This is the deck of a quadcopter: it clamps four arms, 40 degrees from the crosswise axis, from above and carries the boards and body. From its centre, y to the rear, press nuts with 1.53 mm shanks, 4.28 mm across and 4.68 mm over the knurl, sit at (±4, ±13) and (±15.25, ±15.25) mm; M3 screws of small boards pass at (±10, ±10); those of 36 mm boards run through the outer nuts. Body walls 2 mm thick stand with inner faces 29 mm apart, their 1.9 mm deep tabs spanning y -57 to -49 and 44.5 to 50.5. Printed blocks with necks 6 mm wide and 9 mm long slide in from the ends to centres at y -52.5 and 46. A 20 mm strap crosses at y = 0 with 16 N, and two 14 AWG wires rise behind 36 mm boards. It must be light and insulating; 400 a year.

Phenolic laminate insulates the boards, and routing cuts every feature from one flat sheet. At 2 mm it is thicker than the nut shanks, which therefore stay above the arms. Their knurls bite into 4.2 mm holes.

The plate is 113 mm long and 33 mm wide at its ends. Ears widen it to 46.4 mm over the arms, and the waist between them locates the strap. With small boards the 20 mm strap does not fit: their screws leave 17 mm between them, 3 mm too little, and their threads would chafe its edges. No shape of the deck cures this, for the boards' own pattern sets the screws 20 mm apart. The lead engineer must therefore choose: a 12 mm strap on craft with small boards, which also clears M3 nuts on those screws, or 36 mm boards only, which keep the 20 mm strap. A 6.4 mm fork at each end gives the necks 0.2 mm of play a side.

The tab notches are 0.1 mm longer than the tabs. Their floors are 29.1 mm apart, 0.05 mm a side more than the walls, so the wall screws clamp the deck firmly. Round reliefs of 0.9 mm radius let the cutter clear the notch corners. One window behind the boards passes the battery wires.

The part in CadQuery (millimetres):

```python
"""Middle plate."""

import math

import cadquery as cq

MIDDLE_T = 2
SIDE_T = 2
M3_CLEAR = 3.2
LEAD_IN = 0.3
PRINT_PLAY = 0.2
STACK_LARGE, STACK_SMALL = 30.5, 20  # the two standard M3 board patterns
OUTER_SCREW = (STACK_LARGE / 2, STACK_LARGE / 2)  # large boards stand on their own M3 x 25 screws, run through these nuts in place of the arm screws
STACK_HOLE = (STACK_SMALL / 2, STACK_SMALL / 2)  # passes all three layers, and takes the 3.1 pins of the assembly jig
INNER_SCREW = (4, 13)  # leaves a lane across the deck for a 20 mm battery strap; the screws of small boards narrow it to 17 mm
NUT_HOLE_D = 4.2
POD_GAP = 29  # takes a camera 28 wide, with a 0.5 washer on each side
POD_HALF = POD_GAP / 2 + SIDE_T
NOSE_Y, TAIL_Y = -52.5, 46
FOOT_NOSE_Y, FOOT_TAIL_Y = -57, 50.5
TABS = [(FOOT_NOSE_Y, -49), (44.5, FOOT_TAIL_Y)]  # from y to y
TAB_PLAY = 0.05
TAB_PINCH = 0.05  # a notch is this much shallower than its tab is thick, so that the low screws clamp the deck between the tabs
RELIEF_R = 0.9  # lets the cutter clear the inside corners of tabs and notches
MIDDLE_EAR = [(18.3, 8.5, 1.5), (23.2, 11.5, 3), (23.2, 22, 4), (POD_HALF, 28, 8)]
MIDDLE_NOSE_Y, MIDDLE_TAIL_Y, MIDDLE_END_R = -60, 53, 4
FORK_W, FORK_MOUTH_R = 6.4, 3
NOSE_WINDOW = [(3.3, -46.5, 1.5), (10.5, -46.5, 1.5), (10.5, -27.5, 2), (3.3, -35, 2)]
TAIL_WINDOW = [(7, 27, 1.5), (11.5, 27, 1.5), (11.5, 36, 1.5), (7, 36, 1.5)]
TAIL_MID_WINDOW = [(4, 27, 1.5), (4, 36, 1.5)]  # one side
LEAD_WINDOW = [(3.5, 18, 1.5), (10, 20.5, 1.5), (10, 24, 1.5)]  # one side; passes two 14 AWG battery wires
MOUNT_L = 9
QUADRANTS = [(1, 1), (-1, 1), (-1, -1), (1, -1)]


def four(point):
    """A point and its images in the other three quarters."""
    return [(sx * point[0], sy * point[1]) for sx, sy in QUADRANTS]


def across(rows):
    """Rows mirrored from right to left, in the order that continues an outline."""
    return [(-x, y, r) for x, y, r in reversed(rows)]


def along(rows):
    """Rows mirrored from +y to -y, in the order that continues an outline."""
    return [(x, -y, r) for x, y, r in reversed(rows)]


def outline(rows):
    """A closed wire with straight sides between the rows, each corner rounded by its radius."""
    points = [cq.Vector(x, y) for x, y, _ in rows]
    wire = cq.Workplane("XY")
    for i, (_, _, r) in enumerate(rows):
        corner = points[i]
        back = (points[i - 1] - corner).normalized()
        ahead = (points[(i + 1) % len(points)] - corner).normalized()
        half = back.getAngle(ahead) / 2
        start = corner + back * (r / math.tan(half))
        middle = corner + (back + ahead).normalized() * (r / math.sin(half) - r)
        end = corner + ahead * (r / math.tan(half))
        wire = wire.moveTo(start.x, start.y) if i == 0 else wire.lineTo(start.x, start.y)
        wire = wire.threePointArc((middle.x, middle.y), (end.x, end.y))
    return wire.close()


MIDDLE_WINDOWS = {
    "right nose window": NOSE_WINDOW,
    "left nose window": across(NOSE_WINDOW),
    "lead window": LEAD_WINDOW + across(LEAD_WINDOW),
    "right tail window": TAIL_WINDOW,
    "middle tail window": TAIL_MID_WINDOW + across(TAIL_MID_WINDOW),
    "left tail window": across(TAIL_WINDOW),
}

fork_depth = MOUNT_L / 2
fork_r = FORK_W / 2 - PRINT_PLAY
nose = [(FORK_W / 2, NOSE_Y + fork_depth, fork_r), (FORK_W / 2, MIDDLE_NOSE_Y, FORK_MOUTH_R), (POD_HALF, MIDDLE_NOSE_Y, MIDDLE_END_R)]
tail = [(POD_HALF, MIDDLE_TAIL_Y, MIDDLE_END_R / 2), (FORK_W / 2, MIDDLE_TAIL_Y, FORK_MOUTH_R), (FORK_W / 2, TAIL_Y - fork_depth, fork_r)]
side = nose + along(MIDDLE_EAR) + MIDDLE_EAR + tail
floor_x = POD_GAP / 2 + TAB_PINCH

plate = outline(side + across(side)).extrude(MIDDLE_T)
for window in MIDDLE_WINDOWS.values():
    plate = plate.cut(outline(window).extrude(MIDDLE_T))

for start, end in TABS:
    low, high = start - TAB_PLAY, end + TAB_PLAY
    for way in (1, -1):
        floor, relief, outside = way * floor_x, way * (floor_x - RELIEF_R), way * (floor_x + 2 * SIDE_T)
        notch = (
            cq.Workplane("XY")
            .moveTo(outside, low)
            .lineTo(floor, low)
            .threePointArc((relief, low + RELIEF_R), (floor, low + 2 * RELIEF_R))
            .lineTo(floor, high - 2 * RELIEF_R)
            .threePointArc((relief, high - RELIEF_R), (floor, high))
            .lineTo(outside, high)
            .close()
            .extrude(MIDDLE_T)
        )
        plate = plate.cut(notch)

# M3 clearance holes, led in from both faces
for face in (">Z", "<Z"):
    plate = (
        plate.faces(face)
        .workplane(origin=(0, 0, 0))
        .pushPoints(four(STACK_HOLE))
        .cskHole(M3_CLEAR, M3_CLEAR + 2 * LEAD_IN, 90)
    )

plate = (
    plate.faces(">Z")
    .workplane(origin=(0, 0, 0))
    .pushPoints(four(INNER_SCREW) + four(OUTER_SCREW))
    .hole(NUT_HOLE_D)
)

result = plate
```
